The crossbeam of an outdoor camera turntable has a round well with plugs and a slip ring in it. The well needs a lid.

- Seat in the crossbeam: 140 mm diameter, 5 mm below the top. The well inside it is 114 mm wide.
- Four M3 threads, 6 mm deep, on a 131 mm circle.
- Plugs fill the well to within 0.8 mm of the seat.
- The lid shall not stand above the crossbeam.
- Protection IP54; rain falls straight on it.
- Service staff take it off with ordinary keys. There is no edge to grip, and a seal may stick.
- The unit is carried by hand, so weight counts.
- 50 a year.

The lid has to be flush on top and flat below, so it is a disc 5 mm thick and 139.85 mm across, turned from 6061 and anodised. At this number a turned disc needs no tooling.

The seat is a ring from 114 to 140 mm. A face O-ring lies at its inner side, in a groove 2 mm wide and 1.15 mm deep, and the four countersunk M3 screws stand outside it. Water that gets past a screw is therefore still outside the seal.

Inside 122 mm the top is turned down by 2 mm, which saves about 60 g. The floor is then 3 mm thick, with 1.85 mm left over the groove.

Two more holes, opposite each other, are tapped M4. For service, two M4 screws turned into them press on the seat and lift the lid. They lie on the same 131 mm circle, midway between M3 screws, where the seat is plain. Two of the screw holes, tapped M4, wouldn't do instead: the end of an M4 screw is bevelled to about 3.1 mm, and the M3 thread under it would be 3 mm across, which leaves a rim of 0.05 mm to press on. The screw would bruise the thread in the crossbeam. The M4 holes are open to the rain, but outside the seal.

The model, in build123d:

```python
"""Centre cover. z = 0 is its underside, on the seat 5 mm below the crossbeam's top."""

import math
from build123d import *

CLEAR = {2.5: 2.9, 3: 3.4, 4: 4.5, 5: 5.5}
SINK = 2.24  # ISO 10642 head, in diameters
WIDE_SLIP = 0.15
EDGE, LEAD = 0.3, 0.5  # broken edge, lead-in
CORD, GROOVE_W, GROOVE_DEEP = 1.5, 2, 1.15  # O-rings
CENTRE_D, CENTRE_T, CENTRE_DISH_D, CENTRE_DISH, CENTRE_PCD, CENTRE_ORING, JACK_D = 140, 5, 122, 2, 131, 118, 4
DOWN = (Align.CENTER, Align.CENTER, Align.MAX)


def polar(r, angle):
    return r * math.cos(math.radians(angle)), r * math.sin(math.radians(angle))


def circle_of(pcd, count, start=0):
    return [polar(pcd / 2, start + k * 360 / count) for k in range(count)]


def on_face(points, z, down=False):
    """Places on a face at height z that looks up, or down."""
    return [Location((x, y, z), (180 * down, 0, 0)) for x, y in points]


CENTRE_SCREWS = circle_of(CENTRE_PCD, 4, 45)
CENTRE_JACKS = circle_of(CENTRE_PCD, 2)  # midway between screws, over plain seat


def drilled(places, d, depth):
    with Locations(*places):
        Cylinder(d / 2, depth, align=DOWN, mode=Mode.SUBTRACT)


def countersunk(places, d, depth):
    drilled(places, CLEAR[d], depth)
    with Locations(*places):
        Cone(CLEAR[d] / 2, SINK * d / 2, (SINK * d - CLEAR[d]) / 2, align=DOWN, mode=Mode.SUBTRACT)


def raised(sketch, z0, z1, mode=Mode.ADD, frame=Location()):
    extrude(frame * Pos(0, 0, z0) * sketch, amount=z1 - z0, dir=Plane(frame).z_dir, mode=mode)


def section(*corners):
    """Half section of a turned piece from corners (diameter, z) or (diameter, z, chamfer), as points (radius, z)."""
    points, spots = [], [Vector(c[0] / 2, c[1]) for c in corners]
    for k, corner in enumerate(corners):
        ways = [(spots[(k + s) % len(spots)] - spots[k]).normalized() * corner[2] for s in (-1, 1)] if len(corner) > 2 else [Vector()]
        points += [(round((spots[k] + way).X, 4), round((spots[k] + way).Y, 4)) for way in ways]
    return points


def turned(points):
    with BuildSketch(Plane.XZ) as half:
        with BuildLine():
            Polyline(*points, close=True)
        make_face()
    revolve(half.sketch, Axis.Z)


def ring_groove(bore, cord=CORD, width=GROOVE_W):
    """The groove of a face O-ring."""
    with BuildSketch() as outline:
        Circle((bore + cord + width) / 2)
        Circle((bore + cord - width) / 2, mode=Mode.SUBTRACT)
    return outline.sketch


CENTRE_SECTION = section(
    (CENTRE_D - WIDE_SLIP, CENTRE_T, EDGE), (CENTRE_D - WIDE_SLIP, 0, LEAD), (0, 0), (0, CENTRE_T - CENTRE_DISH),
    (CENTRE_DISH_D, CENTRE_T - CENTRE_DISH), (CENTRE_DISH_D, CENTRE_T, EDGE))

with BuildPart() as cover:
    turned(CENTRE_SECTION)
    raised(ring_groove(CENTRE_ORING), 0, GROOVE_DEEP, Mode.SUBTRACT)
    countersunk(on_face(CENTRE_SCREWS, CENTRE_T), 3, CENTRE_T)
    drilled(on_face(CENTRE_JACKS, CENTRE_T), JACK_D, CENTRE_T)  # M4 through: two screws in these lift the cover out

result = cover.part
```
